We need the iron core that carries the winding of a two-pole, three-phase motor: 220 V across each phase, 400 Hz, 2,000 motors a year.

The core fills 100 mm of length, measured from its front face. It sits in an aluminium housing with a 90 mm seat, against a shoulder of 88 mm bore at the rear. The housing can warm by 40 K and then grows about 0.04 mm more than steel. An M5 set screw in the housing, 50 mm from the front face, guides the core in and backs up the fit; its tip stands 43.8 mm from the axis.

A 49.4 mm rotor turns inside with 0.3 mm of air a side. The winding has 24 coil sides of 14 conductors, each of four 0.71 mm wires, in 0.25 mm paper liners that wedges of the same paper close at the slot mouths. That makes 56 turns a phase.

The core passes 1.79 N m to the housing. Insulation is class F.

At 400 Hz the sheet thickness decides much of the heat. Eddy loss rises with its square, so 0.5 mm sheet would have (0.5 / 0.35)² = 2 times that of the 0.35 mm M270-35A used here. The sheets are stamped and interlocked, then the stack is ground outside and in the bore.

- **Outside:** 90.1 mm is 0.1 mm tight in the seat. At 40 K about 0.06 mm remains. A keyway 5.5 mm wide along the full length takes the set screw.
- **Bore:** 50 mm, for the 0.3 mm gap.
- **Slots:** 24, round-bottomed, between parallel 2.5 mm teeth. Each has about 57 mm² for 14 x 4 x 0.396 = 22 mm² of copper, a fill of 39%. The 2 mm mouth lets the wires in one after another. It would let them out again too, so a paper wedge about 3.7 mm wide closes it from inside, and the tooth tips hold the wedge back.
- **Back iron:** 8.3 mm behind the slots, 7.1 mm at the keyway. The flux is 220 / (4.44 x 400 x 56 x 0.96) = 0.0023 Wb; half of it through 7.1 x 100 mm² gives 1.6 T.

CAD program (build123d, mm):

```python
"""Stator core."""

import math
from build123d import *

STATOR_SEAT = 90
STACK_L = 100
STATOR_BORE = 50
STATOR_SHRINK = 0.1
KEYWAY_W = 5.5
KEYWAY_DEEP = 1.2
SLOTS, TOOTH, SLOT_MOUTH, SLOT_FROM, SLOT_CENTRE = 24, 2.5, 2, 25.7, 33.6


def tan(degrees):
    return math.tan(math.radians(degrees))


SLOT_R = SLOT_CENTRE * math.sin(math.pi / SLOTS) - TOOTH / 2


def slot_half_width(x, inset=0.0):
    return x * tan(180 / SLOTS) - (TOOTH / 2 + inset) / math.cos(math.pi / SLOTS)


def slot_section(start, inset=0.0):
    """A round-bottomed slot between two parallel teeth, from the radius start outward."""
    tangent = SLOT_CENTRE - (SLOT_R - inset) * math.sin(math.pi / SLOTS)
    with BuildSketch() as slot:
        with BuildLine():
            sides = Polyline(*[(x, side * slot_half_width(x, inset)) for x, side in ((tangent, 1), (start, 1), (start, -1), (tangent, -1))])
            ThreePointArc(sides @ 1, (SLOT_CENTRE + SLOT_R - inset, 0), sides @ 0)
        make_face()
    return slot.sketch


stock = 0.0

with BuildPart() as core:
    with BuildSketch():
        Circle((STATOR_SEAT + STATOR_SHRINK) / 2 + stock)
        Circle(STATOR_BORE / 2 - stock, mode=Mode.SUBTRACT)
        with PolarLocations(0, SLOTS):
            add(slot_section(SLOT_FROM), mode=Mode.SUBTRACT)
        with PolarLocations(STATOR_BORE / 2, SLOTS):
            Rectangle(2 * SLOT_MOUTH, SLOT_MOUTH, mode=Mode.SUBTRACT)
        with Locations((0, STATOR_SEAT / 2)):
            Rectangle(KEYWAY_W, 2 * KEYWAY_DEEP, mode=Mode.SUBTRACT)
    extrude(amount=STACK_L)

result = core.part
```
